On a small CNC router two aluminium saddles slide up and down inside the carriage, one 50 mm above the other, and a plate must join their front faces and carry the tool holder. From the middle between the saddles: both have M3 threads 49 mm either side and M4 threads 15 mm either side, and the upper one has 4 mm dowels 40 mm either side, standing 14 mm out.

The upper saddle brings the lifting thrust, 210 N and at worst 430 N. The lower one must find its own place on the guide shafts before it is fixed. The holder is flat behind and, with braces at its sides, 106 mm wide; it is bolted on last through to the M4 threads. The slide needs 90 mm of stroke between the carriage's floor and roof, 173 mm apart, and may use them as its stops. One per machine, 200 a year.

For 90 mm of stroke in 173 mm, the plate may be 83 mm high at most. I make it 81 mm, which gives 92 mm, and its top and bottom edges serve as the stops. It is 110 mm wide, routed from 9 mm birch plywood on its front face.

The thrust goes through the two dowels, so their holes are 3.9 mm, a press fit. At 430 N they load the wood to 6 MPa (430 / (2 x 4 x 9)). They come out 5 mm in front, which is enough to locate the holder.

The M3 screws sit 49 mm out, where the holder's side braces cover the lower pair. Their heads are therefore sunk 3.2 mm, below the surface. Their 3.4 mm holes let the lower saddle shift 0.2 mm each way until the shafts have placed it, and then the screws are tightened from the front. Four 4.5 mm holes pass the holder's bolts.

CAD program (CadQuery, mm):

```python
"""Slide plate, lying on its back with the front face up: x runs across it and y up the machine (Y and Z in the names below), from the middle between the saddles."""

import cadquery as cq

THIN = 9
WOOD_PRESS = 0.1
CLEAR = {3: 3.4, 4: 4.5}  # metric screws
M3_COUNTERBORE = (6.5, 3.2)
DOWEL_D = 4
THRUST_DOWEL_HOLE = DOWEL_D - WOOD_PRESS  # the dowels that pass a screw's thrust into plywood have no play
SLIDE_WIDTH = 110
SLIDE_HEIGHT = 81
SADDLE_PITCH = 50
SADDLE_Z = [s * SADDLE_PITCH / 2 for s in (-1, 1)]
SADDLE_SCREW_Y, HOLDER_BOLT_Y = 49, 15
HOLDER_DOWEL_Y = 40

SLIDE_SCREWS = [(s * SADDLE_SCREW_Y, z) for z in SADDLE_Z for s in (-1, 1)]
SLIDE_BOLTS = [(s * HOLDER_BOLT_Y, z) for z in SADDLE_Z for s in (-1, 1)]
SLIDE_DOWELS = [(s * HOLDER_DOWEL_Y, SADDLE_Z[1]) for s in (-1, 1)]

plate = (
    cq.Workplane("XY")
    .box(SLIDE_WIDTH, SLIDE_HEIGHT, THIN, centered=(True, True, False))
    .faces(">Z")
    .workplane(origin=(0, 0, THIN))
    .pushPoints(SLIDE_SCREWS)
    .cboreHole(CLEAR[3], *M3_COUNTERBORE)  # the lower saddle finds its shafts before it is screwed tight
    .pushPoints(SLIDE_BOLTS)
    .hole(CLEAR[4])
    .pushPoints(SLIDE_DOWELS)
    .hole(THRUST_DOWEL_HOLE)
)

result = plate
```
